This part carries a rotor's motor on the end of a drone's arm. 4,000 a year.

- Datum: the tube's axis under the rotor; x outward along the arm, z up.
- Arm: carbon tube, 40 mm outside, 36 inside, ending at x +48. A 4.1 mm hole in its side at x 0, z 0 fixes the motor's roll; it is on the -y side in two arms and on the +y side in the other two.
- Motor: flat foot at z +34 with M5 threads at x ±23, y ±31. A washer and screw head, 18 mm across, stand 4.9 mm below the foot on the rotor's axis. The lower bearing ends flush with the foot: its inner ring, 20.4 mm across, turns, and the base keeps its outer ring, 32 mm across, from coming out.
- Lamp cover on the end face at x +48: M3 screws at y ±17, z +22.
- Sprayer under some arms: seat at z -42, M3 screws at x ±32, y ±6.5.
- Load: 340 N upward and 15 N m about the rotor's axis.
- The tube must not be crushed, and the motor must come off for repair.

Tube, motor seat and clamp all run along the arm, so one extruded profile gives nearly the whole shape: a 4 mm sleeve, a 5 mm flange above and two ears below. I saw it 96 mm long in 6061-T6, bore the sleeve, mill it from above and below, and anodise it. Extrusion holds such a bore only to about ±0.3 mm, and the tube has 0.1 mm of play. So the profile comes with a 39 mm bore, which I open to 40.1 mm before I cut the slits.

The flange is 78 mm wide, so the M5 heads pass beside the body, which is 52 mm over its side ribs. The flange's corners are trimmed to a 108 mm circle. A 22 mm pocket clears the shaft's screw and the bearing's inner ring, still covers the outer ring, and opens into a hollow that the profile already has.

Below, a 4 mm slit lets the ears close on the tube. Two cross slots divide the lower half of the sleeve into three bands, each with its own M4 screw, so each band closes without bending its neighbour. This spreads the grip over the carbon. Friction alone might let the motor roll, so an M4 key screw goes through the base's side into the tube's hole. Both sides are threaded, so that one part fits all four arms. The ears' undersides and the end face carry the M3 threads.

CAD program (build123d, mm):

```python
"""Motor base."""

from functools import cache
from math import radians, tan
from build123d import *

UP, DOWN = (0, 0, 1), (0, 0, -1)
LEFT = (-1, 0, 0)
AFT = (0, 1, 0)
SIDES = (1, -1)
PITCH = {3: 0.5, 4: 0.7, 5: 0.8, 6: 1.0, 12: 1.0, 14: 1.5}
CLEARANCE = {3: 3.4, 4: 4.5, 5: 5.5, 6: 6.6}
DRILL_POINT = 118
TUBE_D = 40
TUBE_END = 48
BASE_TOP, BASE_FLANGE, BASE_W, BASE_R, BASE_BOTTOM = 34, 5, 78, 24, -42
BASE_EAR_W, BASE_EAR_LENGTH, BASE_SLIT, BASE_PLAN_R, BASE_POCKET = 22, 76, 4, 54, 22
BASE_BORE = TUBE_D + 0.1
CLAMP_SCREWS, CLAMP_Z, BASE_SLOT_X, BASE_SLOT_W, BASE_RIB = (-24, 0, 24), -33, 14, 8, (2, 6, 9)
MOTOR_SCREWS = [(x, y) for x in (-23, 23) for y in (-31, 31)]
SPRAY_SCREWS = [(x, y) for x in (-32, 32) for y in (-6.5, 6.5)]
LENS_SCREWS = [(-17, 22), (17, 22)]


def facing(at, way):
    """A place at a point, its z axis along way."""
    return Plane(at, z_dir=way).location


def outline(points, plane=Plane.XY, radius=0, grow=0):
    """A polygon on a plane, grown all round and with round corners."""
    corners = [Vector(point) for point in points]
    if sum(a.cross(b).Z for a, b in zip(corners, corners[1:] + corners[:1])) < 0:
        corners.reverse()
    normals = [(b - a).normalized().cross(Vector(UP)) for a, b in zip(corners, corners[1:] + corners[:1])]
    grown = [at + (m + n) * (grow / (1 + m.dot(n))) for at, m, n in zip(corners, normals[-1:] + normals, normals)]
    with BuildSketch(plane) as sketch:
        Polygon(*grown, align=None)
        if radius:
            fillet(sketch.vertices(), radius)
    return sketch.sketch


def block(xs, ys, zs, mode=Mode.ADD):
    with Locations((sum(xs) / 2, sum(ys) / 2, sum(zs) / 2)):
        return Box(abs(xs[1] - xs[0]), abs(ys[1] - ys[0]), abs(zs[1] - zs[0]), mode=mode)


def hole(at, way, d, depth, **more):
    """A drilled hole: its mouth, direction, diameter and depth."""
    return {"at": tuple(at), "along": tuple(way), "d": d, "depth": depth, **more}


def tapped(at, way, size, thread):
    return hole(at, way, size - PITCH[size], thread + 3 * PITCH[size], tap=size, tap_depth=thread, pitch=PITCH[size])


def drill(holes):
    """Takes the holes out of the piece that is being built."""
    tools = []
    for h in holes:
        r, depth = h.get("ream", h["d"]) / 2, h["depth"]
        mouth = [(r, -0.5)]
        if "tap" in h:
            mouth = [(h["tap"] / 2, -0.5), (h["tap"] / 2, h["tap_depth"]), (r, h["tap_depth"])]
        if "countersink" in h:
            mouth = [(h["countersink"] / 2 + 0.5, -0.5), (r, h["countersink"] / 2 - r)]
        tip = depth + r / tan(radians(DRILL_POINT / 2))
        tool = Solid.revolve(outline([(0, -0.5), *mouth, (r, depth), (0, tip)], Plane.XZ).face(), 360, Axis.Z)
        tools.append(facing(h["at"], h["along"]) * tool)
    add(tools, mode=Mode.SUBTRACT)


def base_section():
    """The motor base's extrusion: a sleeve for the tube, with a flange above and the clamp's ears below."""
    ear, r = BASE_EAR_W / 2, BASE_BORE / 2
    with BuildSketch(Plane.YZ) as section:
        Circle(BASE_R)
        with Locations((0, BASE_TOP)):
            Rectangle(2 * BASE_R, BASE_TOP, align=(Align.CENTER, Align.MAX))
            Rectangle(BASE_W, BASE_FLANGE, align=(Align.CENTER, Align.MAX))
        with Locations((0, BASE_RIB[1])):
            Rectangle(2 * (BASE_R + BASE_RIB[0]), BASE_RIB[2] - BASE_RIB[1], align=(Align.CENTER, Align.MIN))
        Rectangle(2 * ear, -BASE_BOTTOM, align=(Align.CENTER, Align.MAX))
        Circle(r, mode=Mode.SUBTRACT)
        with Locations((0, 26.5)):
            RectangleRounded(BASE_POCKET + 2, 6, 1.5, mode=Mode.SUBTRACT)
    return section.sketch


def base_holes():
    holes = [hole((x, y, BASE_TOP), DOWN, CLEARANCE[5], BASE_FLANGE + 1) for x, y in MOTOR_SCREWS]
    for x in CLAMP_SCREWS:
        holes.append(tapped((x, -BASE_EAR_W / 2, CLAMP_Z), AFT, 4, BASE_EAR_W + 2))
        holes.append(hole((x, -BASE_EAR_W / 2, CLAMP_Z), AFT, CLEARANCE[4], BASE_EAR_W / 2 - BASE_SLIT / 2))
    holes += [tapped((x, y, BASE_BOTTOM), UP, 3, 11) for x, y in SPRAY_SCREWS]
    holes += [tapped((0, side * BASE_R, 0), (0, -side, 0), 4, 6) for side in SIDES]
    return holes + [tapped((TUBE_END, y, z), LEFT, 3, 8) for y, z in LENS_SCREWS]


@cache
def make_motor_base():
    with BuildPart() as base:
        extrude(base_section(), TUBE_END, both=True)
        with BuildSketch(Plane.XY.offset(BASE_TOP)):
            Rectangle(2 * TUBE_END, BASE_W)
            Circle(BASE_PLAN_R, mode=Mode.SUBTRACT)
            Circle(BASE_POCKET / 2)
        extrude(amount=-BASE_FLANGE, mode=Mode.SUBTRACT)
        for side in SIDES:
            block((side * BASE_EAR_LENGTH / 2, side * TUBE_END), (-BASE_R, BASE_R), (BASE_BOTTOM, -BASE_R), Mode.SUBTRACT)
            block((side * BASE_SLOT_X - BASE_SLOT_W / 2, side * BASE_SLOT_X + BASE_SLOT_W / 2), (-BASE_R, BASE_R), (BASE_BOTTOM, 0), Mode.SUBTRACT)
        block((-TUBE_END, TUBE_END), (-BASE_SLIT / 2, BASE_SLIT / 2), (BASE_BOTTOM, 0), Mode.SUBTRACT)
        drill(base_holes())
    return base.part


result = make_motor_base()
```
